You're designing the bed of a benchtop slide stage that one person must be able to carry; we need 300 a year. Datum: centre of the top face, x along the travel.

- Two risers, 210 x 24 mm, carry rails centred on y = ±70. Each has M6 clearance holes at x = -60, 0 and 60, and takes 5 mm dowels at x = ±75.
- Two end plates, 15 mm thick, stand on edge at x = ±120. Their feet have M6 threads at y = ±20 and ±55 and take 5 mm dowels at y = ±35.
- A saddle, 160 x 190 mm, slides 50 mm above. Under it a 20 mm boss reaches 5 mm below your top face, at x = -9 in mid-travel. It must stop the saddle at ±25 mm.
- The user bolts the stage to a flat bench with M6 screws from above.

The tool can lift the front with 450 N while 300 N pushes sideways. Expect metal chips.

The bed has to be flat and light, so it is milled from 6061-T6 plate in two set-ups and anodised. It measures 255 x 190 x 10 mm: out to the end plates' outer faces, and as deep as the saddle.

Six M6 threads and eight reamed dowel holes, 7 mm deep, are cut from above. The end plates' screws come from below, with their heads sunk 6.5 mm so that the bed lies flat on the bench.

The boss runs in a slot 70 mm long, 21 wide and 6 deep. Its ends stop the boss after 25 mm each way; 1 mm stays free under it and 4 mm of floor remains.

Four 6.6 mm bench holes sit at x = ±70, y = ±42. With the saddle at one end, its edge is 10 mm clear of the far pair's screw heads, so a key reaches them from above.

The part in CadQuery (millimetres):

```python
"""Base plate."""

import cadquery as cq


def grid(dx, dy, x=0, y=0):
    """The four corners of a rectangle dx by dy about (x, y)."""
    return [(x + i * dx / 2, y + j * dy / 2) for i, j in ((-1, -1), (1, -1), (1, 1), (-1, 1))]


def row(pitch, count, y=0):
    """Evenly spaced places along x, centred on x = 0."""
    return [((k - (count - 1) / 2) * pitch, y) for k in range(count)]


EDGE = 0.5  # chamfer round both faces of a plate
CORNER = 1  # radius of a plate's corners
LEAD_IN = 0.3  # chamfer of a dowel hole
CLEAR = {3: 3.4, 4: 4.5, 5: 5.5, 6: 6.6, 8: 9}  # ISO 273 clearance holes
COUNTERBORE = {5: 10.4, 6: 10.4, 8: 15}  # one size takes M5 and M6 heads
SINK = {5: 5.5, 6: 6.5, 8: 8.5}  # usual depth of a counterbore
DOWEL_D = 5
DOWEL_DEPTH = 7
SPAN = 225  # between the end plates
END_T = 15
RAIL_PITCH = 60
RISER_SCREWS = row(RAIL_PITCH, 3)
RISER_DOWELS = row(150, 2)
STOP_D = 20
STOP_AT = -9
SLOT_PLAY, SLOT_DEPTH = 1, 6
BASE_L, BASE_W, BASE_T = SPAN + 2 * END_T, 190, 10
X_RAILS = 140
X_TRAVEL = 50
X_END_SCREWS = (-55, -20, 20, 55)
X_END_DOWELS = (-35, 35)
BENCH_HOLES = grid(140, 84)  # M6, to bolt it down before a tool is fitted; each pair is reached with the saddle at the other end


def across(ys, spots):
    """A pattern repeated at each of the places ys across a slide."""
    return [(x, y + v) for y in ys for x, v in spots]


X_LINES = (-X_RAILS / 2, X_RAILS / 2)
BASE_END_SCREWS = across(X_END_SCREWS, row(SPAN + END_T, 2))
BASE_DOWELS = across(X_LINES, RISER_DOWELS) + across(X_END_DOWELS, row(SPAN + END_T, 2))

plate = (
    cq.Workplane("XY")
    .rect(BASE_L, BASE_W)
    .extrude(-BASE_T)
    .edges("|Z")
    .fillet(CORNER)
    .faces("|Z")
    .edges()
    .chamfer(EDGE)
)

result = (
    plate
    # stop slot
    .pushPoints([(STOP_AT, 0)])
    .slot2D(X_TRAVEL + STOP_D, STOP_D + SLOT_PLAY)
    .cutBlind(-SLOT_DEPTH)
    # M6 threads for the risers
    .pushPoints(across(X_LINES, RISER_SCREWS))
    .hole(6)
    # dowel holes
    .pushPoints(BASE_DOWELS)
    .cskHole(DOWEL_D, DOWEL_D + 2 * LEAD_IN, 90, DOWEL_DEPTH)
    .pushPoints(BENCH_HOLES)
    .hole(CLEAR[6])
    # end plate screws, from the underside
    .faces("<Z")
    .workplane(origin=(0, 0, 0))
    .pushPoints(BASE_END_SCREWS)
    .cboreHole(CLEAR[6], COUNTERBORE[6], SINK[6])
)
```
